Each rear wheel of a toy car is turned by one of these output shafts; that makes 20,000 a year. Count z outward from the module's middle, along the wheel axis.

It meshes with a 17-tooth pinion of module 0.5, 10.25 mm away, between z = 14 and 18.2. The shell offers two plain seats of 7.45 mm bore, at z = 5.8 to 6.8 and 18.5 to 20.3. A wall with an 8 mm hole stands at 12.7 to 13.7. The halves open along the axis, so the part is laid in sideways.

A cross axle, 4.8 mm over 1.8 mm arms, enters from outside and reaches z = 12.5. Two ribs near its slit tip, 4.94 mm across at z = 13.2 to 13.5, must grip in this part, which keeps the wheel on. The wheel's hub is 8 mm across and begins at 20.5. Peak torque is 0.075 N m, and the tyre pushes up with 19 N at z = 30. Dirt or an axle must not get through into the module.

The centre distance settles the gear: 2 × 10.25/0.5 - 17 = 24 teeth. Making gear and shaft in one piece leaves no joint between them. I mould it in acetal, which runs against the plastic seats with little friction.

At peak torque the tooth force is 75/6 = 12.5 N, about 18 MPa at the root of a tooth 4.2 mm wide. The gear has 0.3 mm of room at each end. Outward it stops the sleeve; inward the wheel's hub meets the shell first, after 0.2 mm, and bears there.

The outer journal is 7.2 mm across. The long inner one has draft but is also 7.2 mm at its seat, so both have about 0.25 mm of clearance. The tyre's load bends the sleeve to only about 6 MPa at the outer seat.

The cross socket runs from z = 20.5 to 12, which leaves 0.5 mm beyond the axle. Its inner 2.9 mm are straight and 4.86 mm across, so that each of the axle's ribs is pressed in by 0.04 mm. A 1 mm web closes it, and the inner end is cored out from the other side.

CAD program (build123d, mm):

```python
"""Gear sleeve. Output of one side; z counts from the module's middle."""

from functools import cache
from math import acos, cos, degrees, radians, sin, tan
from build123d import *

DRAFT = 0.6
CROSS_SPAN, CROSS_ARM = 4.8, 1.8
PLAY = 0.03  # on each side of a cross in its socket; the moulds hold both to 0.02, as for toy bricks
LEAD = 0.3  # lead-in of the socket, and chamfer round the outer end
SOCKET_DEPTH = 3.2
STRAIGHT = 2.9
AXLE_BORE = CROSS_SPAN + 0.25
HUB_IN = -9.5
TRACK = 60
GEAR_MODULE = 0.5
SLEEVE_TEETH = 24
BACKLASH = 0.1
GEAR_FROM, GEAR_TO = 14, 18.2  # from the module's middle
SLEEVE_D, SLEEVE_FROM, SLEEVE_SOCKET = 7.2, 5, 12
X = Vector(1, 0, 0)
Z = Vector(0, 0, 1)
ON = (Align.CENTER, Align.CENTER, Align.MIN)


def lean(length, angle=DRAFT):
    return length * tan(radians(angle))


def boss(x, y, d, tip, root):
    """A drafted round boss or core pin, d across at its tip."""
    with BuildPart() as p:
        with Locations(Plane((x, y, root), x_dir=X, z_dir=Z if tip > root else -Z)):
            Cone(d / 2 + lean(abs(root - tip)), d / 2, abs(root - tip), align=ON)
    return p.part


@cache
def cross(more=0.0, tips=None):
    """The cross section, grown all round by more, or by another amount at its tips."""
    with BuildSketch() as s:
        Rectangle(2 * CROSS_SPAN, CROSS_ARM + 2 * more)
        Rectangle(CROSS_ARM + 2 * more, 2 * CROSS_SPAN)
        Circle(CROSS_SPAN / 2 + (more if tips is None else tips), mode=Mode.INTERSECT)
    return s.sketch


@cache
def socket(depth=SOCKET_DEPTH):
    """A cross socket from z = 0 down: lead-in, then draft, and straight at its deep end."""
    straight, drafted = Pos(Z=STRAIGHT - depth) * cross(PLAY), depth - SOCKET_DEPTH
    sections = [cross(LEAD), *([Pos(Z=-LEAD) * cross(PLAY + lean(drafted))] if drafted > 0.1 else []), straight]
    with BuildPart() as p:
        loft(sections, ruled=True)
        extrude(straight, -STRAIGHT)
    return p.part


def gear(teeth, turn):
    """Involute spur gear of 20 degrees, with a tooth at the angle turn."""
    pitch = GEAR_MODULE * teeth / 2
    base, tip, root = pitch * cos(radians(20)), pitch + GEAR_MODULE, pitch - 1.25 * GEAR_MODULE
    involute = lambda r: degrees(tan(acos(base / r)) - acos(base / r))
    half = lambda r: 90 / teeth - degrees(BACKLASH / 4 / pitch) + involute(pitch) - involute(max(r, base))
    at = lambda r, a: (r * cos(radians(a)), r * sin(radians(a)))
    with BuildSketch() as s:
        with BuildLine():
            for a in (turn + k * 360 / teeth for k in range(teeth)):
                for side in (-1, 1):
                    Line(at(root, a + side * half(root)), at(base, a + side * half(base)))
                    ThreePointArc(*[at(r, a + side * half(r)) for r in (base, pitch + 0.1, tip)])
                Line(at(tip, a - half(tip)), at(tip, a + half(tip)))
                Line(at(root, a + half(root)), at(root, a + 360 / teeth - half(root)))
        make_face()
    return Sketch([f if f.normal_at().Z > 0 else -f for f in s.faces()])


SLEEVE_END = TRACK / 2 + HUB_IN

with BuildPart() as p:
    extrude(Pos(Z=GEAR_FROM) * gear(SLEEVE_TEETH, 180 / SLEEVE_TEETH), GEAR_TO - GEAR_FROM)
    add(boss(0, 0, SLEEVE_D - 0.04, SLEEVE_FROM, GEAR_FROM))
    with Locations((0, 0, GEAR_TO)):
        Cylinder(SLEEVE_D / 2, SLEEVE_END - GEAR_TO, align=ON)
    chamfer(p.edges().group_by(Axis.Z)[-1], LEAD)
    with Locations((0, 0, SLEEVE_END)):
        add(socket(SLEEVE_END - SLEEVE_SOCKET), mode=Mode.SUBTRACT)
    add(boss(0, 0, AXLE_BORE - 0.4, SLEEVE_SOCKET - 1, SLEEVE_FROM), mode=Mode.SUBTRACT)

result = p.part
```
